A micro servo needs the middle section of its case, which must also draw heat from the motor and show the brand's blue. It fills the 10.4 mm between a plastic base and a plastic cover, both 22.8 x 12 mm with R0.5 corners, and four 1.2 mm screws run through it at (±9.95, ±4.55) from its centre. The motor, 8 mm across, stands upright at x = -6 and makes 0.5 W for long spells and 4.5 W for seconds; beyond x = -7.8 its can is bare, while from there to x = 10.3 the inside holds a plastic frame 9.8 mm wide, cut back to 1.35 mm round the screws, and a cable leaves just under the lower edge at the other end. Yearly need: 100,000.

Heat and lasting colour both point to aluminium: 6063 extrudes well, conducts far better than any plastic and takes a blue anodised finish. Every feature runs straight through, so the piece is a slice of one extruded section, sawn, faced, chamfered and drilled.

The inside is 10 mm wide, with 1 mm walls and columns round the 1.4 mm screw holes. At the motor's end the section fills in to a saddle of 4.1 mm radius. It stands 0.1 mm off the can, a gap for heat-conducting adhesive, and wraps about a third of its round. Behind the can 1.3 mm of metal remains.

Outer edges are broken by 0.15 mm and inner ones by 0.2, so no sharp edge meets the cable. Both ends are alike, so the piece can't be fitted upside down.

CAD program (CadQuery, mm):

```python
"""Middle case."""

import cadquery as cq

CASE_L, CASE_W, CASE_R = 22.8, 12, 0.5
MIDDLE_H, MIDDLE_EDGE = 10.4, 0.15
WALL, INNER_R = 1, 0.4  # middle and base
RIM_LEAD_IN = 0.2
SCREW_X, SCREW_Y = 9.95, 4.55
SCREW_CLEAR_D = 1.4
BOSS_R = 1.25
CORNERS = [(sx, sy) for sx in (1, -1) for sy in (1, -1)]
SCREWS = [(sx * SCREW_X, sy * SCREW_Y) for sx, sy in CORNERS]
OUT_X = 5.5
MODULE_1, PINION_1, WHEEL_1 = 0.2, 8, 47
MODULE_3, PINION_3, WHEEL_3 = 0.3, 10, 30
PIN_X = OUT_X - MODULE_3 * (PINION_3 + WHEEL_3) / 2
MOTOR_X = PIN_X - MODULE_1 * (PINION_1 + WHEEL_1) / 2
MOTOR_D = 8
SLIDE = 0.1
MOTOR_JAW = 1.8
SADDLE_X, SADDLE_R = MOTOR_X - MOTOR_JAW - 2 * SLIDE, MOTOR_D / 2 + SLIDE


def room():
    """The case's inside, a wall's thickness in from its outside and clear of the four screw bosses."""
    bosses = (
        cq.Workplane()
        .pushPoints([(sx * (SCREW_X + BOSS_R), sy * (SCREW_Y + BOSS_R)) for sx, sy in CORNERS])
        .rect(4 * BOSS_R, 4 * BOSS_R)
        .extrude(MIDDLE_H)
        .edges("|Z")
        .fillet(BOSS_R)
    )
    return (
        cq.Workplane()
        .rect(CASE_L - 2 * WALL, CASE_W - 2 * WALL)
        .extrude(MIDDLE_H)
        .cut(bosses)
        .edges("|Z")
        .filter(lambda e: abs(e.Center().x) > CASE_L / 2 - WALL - 0.01 or abs(e.Center().y) > CASE_W / 2 - WALL - 0.01)
        .fillet(INNER_R)
    )


def void():
    """The middle case's inside, whose end is a saddle round the motor's can."""
    end = cq.Workplane(origin=(SADDLE_X - CASE_L / 2, 0, 0)).rect(CASE_L, CASE_W).extrude(MIDDLE_H)
    can = cq.Workplane(origin=(MOTOR_X, 0, 0)).circle(SADDLE_R).extrude(MIDDLE_H)
    return (
        room()
        .cut(end)
        .union(can)
        .edges("|Z")
        .filter(lambda e: abs(e.Center().x - SADDLE_X) < 0.01)
        .fillet(INNER_R)
    )


middle = (
    cq.Workplane()
    .rect(CASE_L, CASE_W)
    .extrude(MIDDLE_H)
    .edges("|Z")
    .fillet(CASE_R)
    .faces("|Z")
    .edges()
    .chamfer(MIDDLE_EDGE)
    .cut(void())
    .cut(cq.Workplane().pushPoints(SCREWS).circle(SCREW_CLEAR_D / 2).extrude(MIDDLE_H))
)
# Both ends are alike, and chamfered inside and out, so that no sharp edge meets the lead
rims = [edge for end in middle.faces("|Z").vals() for wire in end.innerWires() for edge in wire.Edges()]
middle = middle.newObject(rims).chamfer(RIM_LEAD_IN)

result = middle
```
